This is the upright pivot on which a floor robot's front caster swivels freely. Heights are above the floor.

The plastic chassis has a plain socket from 25 to 41 mm, 3.1 mm across at its middle and slightly wider at both ends. Below it, the caster's fork has a blind hole, 2.92 mm across, from 25 mm down to 17 mm, which must grip the part for good. The part goes in from above, and a circuit board later covers it at 45.2 mm.

When the robot pushes against a door sill, the fork takes up to 15 N sideways, as low as 2.6 mm above the floor. When the robot is picked up, the caster hangs from this part. Production is 20,000 a year.

The sideways push sets the diameter. 15 N at 22.4 mm below the socket is about 340 N mm, which bends a 3 mm pin to some 130 MPa. Cold-headed C10C steel carries that easily.

Apart from its knurl the shank is 3 mm throughout, so it turns in the socket with about 0.1 mm of play and is a press fit in the fork. It starts from 3 mm wire, and heading forms the top without cutting. A knurl is rolled where the fork grips, and a tapered tip finds the hole. Rolling lifts the knurl's crests above 3 mm, and they must first pass the socket's 3.1 mm without scoring it, so they are limited to 3.05 mm across. That allows 19 grooves only 0.11 mm deep, and the crests still bite 0.065 mm into the fork all round. The knurl stops 1 mm below the mouth of the fork's hole, so the pin keeps its full 3 mm where it bends most.

The head, 5.5 mm across and 1.2 thick, carries the hanging caster. When the tip meets the floor of the fork's hole, the head stands 0.3 mm above the socket, so pressing can't clamp the swivel. Its top, at 42.5 mm, clears the board by 2.7 mm.

The part in FreeCAD (millimetres):

```python
"""Caster stem. It passes the chassis socket from above, and its knurl is pressed to the floor of the fork's hub"""

import FreeCAD as App
import Part
from FreeCAD import Vector

STEM_D = 3
STEM_Z = (17, 41.3)
STEM_HEAD = (5.5, 1.2)
KNURL_D, KNURL_Z = 3.05, (18, 24)  # across its crests, at most: they pass the socket's 3.1 waist
KNURL_GROOVES = (19, 0.11)  # count, and depth below the crests


def section(points):
    """A half section (radius, z) to revolve about Z."""
    return Part.Face(Part.makePolygon([Vector(r, 0, z) for r, z in points + points[:1]]))


def stem_profile():
    r, (low, high), (head, thick) = STEM_D / 2, STEM_Z, STEM_HEAD
    crest, (start, end) = KNURL_D / 2, KNURL_Z
    return [(0, low), (r - 0.3, low), (r, low + 0.5), (r, start + 0.1), (crest, start + 0.3), (crest, end - 0.3), (r, end - 0.1), (r, high), (head / 2, high), (head / 2, high + thick - 0.3), (head / 2 - 0.3, high + thick), (0, high + thick)]


def knurl_groove():
    """One 90 degree groove of the knurl, on +x."""
    bottom, out, half = KNURL_D / 2 - KNURL_GROOVES[1], KNURL_D / 2 + 0.1, KNURL_GROOVES[1] + 0.1
    start, end = KNURL_Z
    corners = [Vector(bottom, 0, start), Vector(out, -half, start), Vector(out, half, start)]
    return Part.Face(Part.makePolygon(corners + corners[:1])).extrude(Vector(0, 0, end - start))


stem = section(stem_profile()).revolve(Vector(0, 0, 0), Vector(0, 0, 1), 360)
groove = knurl_groove()
count = KNURL_GROOVES[0]
stem = stem.cut([groove.rotated(Vector(0, 0, 0), Vector(0, 0, 1), 360 * k / count) for k in range(count)])

result = stem
Part.show(result)
```
